- Shields the air-pressure sensor that a small drone uses to hold its height.
- The sensor is 2.5 x 2 mm and 0.95 mm high, soldered flat on a circuit board, with its port on top. Datum: the sensor's centre on the board's face.
- The board's edge is 3.0 mm away on one side, along the sensor's 2.5 mm length. The lid is about 8 mm above the board.
- Rotor draught and daylight must not reach the port directly, but slow changes of pressure must.
- Nothing may block the port, glue included.
- It weighs next to nothing and carries no load beyond vibration.
- One per aircraft, 200,000 a year.

Air has to get through while gusts and light do not, so the material is open-cell foam, and black, since pale foam lets daylight through. It is die cut from 4 mm sheet, the cheapest way to make so small a block.

The outline is a bridge, 5.6 mm wide and 4 mm high. A notch of 2.6 x 0.5 mm in its lower edge fits over the sensor with 0.05 mm each side, and its bare roof is pressed on the port. The 4 mm sheet thickness covers the sensor's 2 mm width with 1 mm over at each end.

The notch is open at both ends, so it is shallower than the sensor is high. Die cutting holds soft foam to about 0.3 mm; a notch of the sensor's own 0.95 mm could leave a slit 0.3 mm high over the port, which would let draught and daylight straight in. At 0.5 mm deep, the sensor squeezes the roof by 0.45 mm, and still by 0.15 mm where the notch is cut 0.3 mm too deep. The roof pushes back, so the feet are held down until their glue grips.

Each side of the notch leaves a foot 1.5 mm wide. Only the feet are glued to the board, so no adhesive comes near the port. Half the width is 2.8 mm, which keeps the foot on the board, 0.2 mm inside its edge.

CAD program (OpenSCAD, mm):

```openscad
// Barometer foam. A bridge of open-cell foam, glued by its feet; its bare face lies on the sensor's port, so that air gets through.
// Drawn lying on its side: y is the height above the board's face, and the sensor's centre is at x = 0, z = 2.

$fn = 96;

BAROMETER_SIZE = [2.5, 2, 0.95];
FOAM_W = 5.6;
FOAM_H = 4;
FOAM_T = 4;
FOAM_SQUEEZE = 0.45;  // the notch is this much shallower than the sensor is high, so that its roof stays pressed on the port

eps = 0.01;

module foam_outline() {
    notch = BAROMETER_SIZE[0] / 2 + 0.05;
    difference() {
        translate([-FOAM_W / 2, 0]) square([FOAM_W, FOAM_H]);
        translate([-notch, -eps]) square([2 * notch, BAROMETER_SIZE[2] - FOAM_SQUEEZE + eps]);
    }
}

linear_extrude(FOAM_T) foam_outline();
```
